Each controller needs a plate on its back that gives type, mains voltage, frequency and current, readable for the unit's whole life. It goes on the flat, zinc-plated rear wall.

In mm from the wall's lower left corner, the free field runs from x 325, where a round foot ends, to x 383, where the wall ends. Upwards it runs from z 105.3, the top of the serial number's label, to z 121.2, where a weld mark begins. The centre should be near x 351.5, z 112, above the connectors. The wall is wiped with alcohol twice a year and gets hand-warm. 500 a year, and the text may change between batches.

Text that changes between batches rules out engraving tools or a moulded plate. A printed, self-adhesive polyester (PET) film does it, and it stands alcohol and a warm wall. It is 0.2 mm thick.

I make it 38 × 12.5 mm. Centred on x 351.5, z 112, it covers x 332.5 to 370.5 and z 105.75 to 118.25. That leaves 0.5 mm to the serial label below, 3 mm to the weld mark above and 7.5 mm to the foot, so it lies flat all over. The height takes about four lines of small type.

The corners are rounded to 1.5 mm, since sharp ones lift first when the wall is wiped. The outline is plain and laser-cut, so it needs no cutting die.

The part in CadQuery (millimetres):

```python
"""Type label."""

import cadquery as cq

FILM = 0.2
TYPE_LABEL = (351.5, 112, 38, 12.5, 1.5)

x, z, width, height, radius = TYPE_LABEL

type_label = (
    cq.Workplane("XZ", origin=(x, 0, z))
    .rect(width, height)
    .extrude(FILM)
    .edges("|Y")
    .fillet(radius)
)

result = type_label
```
